Please design the middle piece of a steering tie rod, the one that sets its length.

The two ball centres are 184 mm apart at the nominal setting. A right-hand M12 × 1.75 shank points inward from each ball and ends 75 from its centre. The thread starts 40 from the inner ball and 30 from the outer one. A 6 mm jam nut on each shank must lock against your part. The inner shank can spin about its own axis in its ball seat, and the outer one cannot. We want 5 mm of adjustment either way, done with ordinary spanners under the vehicle.

The rod pushes and pulls with up to 3.3 kN. It hangs in the open just behind the line of the front axle, in spray and grit. One vehicle takes two, which makes 200 a year.

Hexagon bar gives the spanner its flats without milling, so this is C45 hexagon, 19 across flats, sawn to 78 mm and threaded M12 from both ends until the threads meet.

At 78 mm long, each shank enters by 22, almost twice its diameter, and 17 remains when the rod is set 5 longer. The shank tips are 34 apart, so shortening it doesn't bring them together. On the outer shank 23 mm of thread stays outside, enough for the 6 mm nut and the adjustment.

Both threads are right-handed, so turning the sleeve alone would change nothing. Instead it stays locked to the inner shank, and the two are turned together on the outer one.

The section beside the thread is about 200 mm², so 3.3 kN makes 17 MPa. Zinc keeps the flats usable.

CAD program (build123d, mm):

```python
"""Tie rod sleeve."""

from build123d import *

AXLE_Y = 800
LINER_R = 316
LINER_T = 3
POST = (40, 40, 2)
CROSS = (30, 30, 2)
LINER_OUT = LINER_R + LINER_T
OUTRIGGER_Y = AXLE_Y - LINER_OUT - CROSS[0] / 2
MID_POST_Y = OUTRIGGER_Y + (POST[0] - CROSS[0]) / 2
CLEVIS_PIN = 25
TIE_SLEEVE = (20, 78)
LINK_Y = MID_POST_Y + POST[0] / 2 + CLEVIS_PIN
LINK_D = 18
LINK_SET_BACK = 30
LINK_L = AXLE_Y - LINK_Y
CUT = Mode.SUBTRACT
LOW = Align.MIN
MID = Align.CENTER


def boss(d, span, points=((0, 0),), plane=Plane.XY, mode=Mode.ADD):
    """Round bosses at the points of a plane, between two heights over it."""
    with Locations(*[plane * Pos(u, v, min(span)) for u, v in points]):
        Cylinder(d / 2, abs(span[1] - span[0]), align=(MID, MID, LOW), mode=mode)


def bore(d, span, points=((0, 0),), plane=Plane.XY):
    boss(d, span, points, plane, CUT)


def hexagon(plane, flats):
    with BuildSketch(plane) as section:
        RegularPolygon(flats / 2, 6, major_radius=False)
    return section.sketch


def make_link_bar(d=LINK_D, length=LINK_L - 2 * LINK_SET_BACK, thread=10, depth=30):
    """Hexagon bar, tapped at both ends."""
    with BuildPart() as part:
        extrude(hexagon(Plane.XY, d - 1), length / 2, both=True)
        bore(thread, (length / 2 - depth, length / 2))
        bore(thread, (-length / 2, depth - length / 2))
    return part.part


result = make_link_bar(*TIE_SLEEVE, 12, TIE_SLEEVE[1] / 2)
```
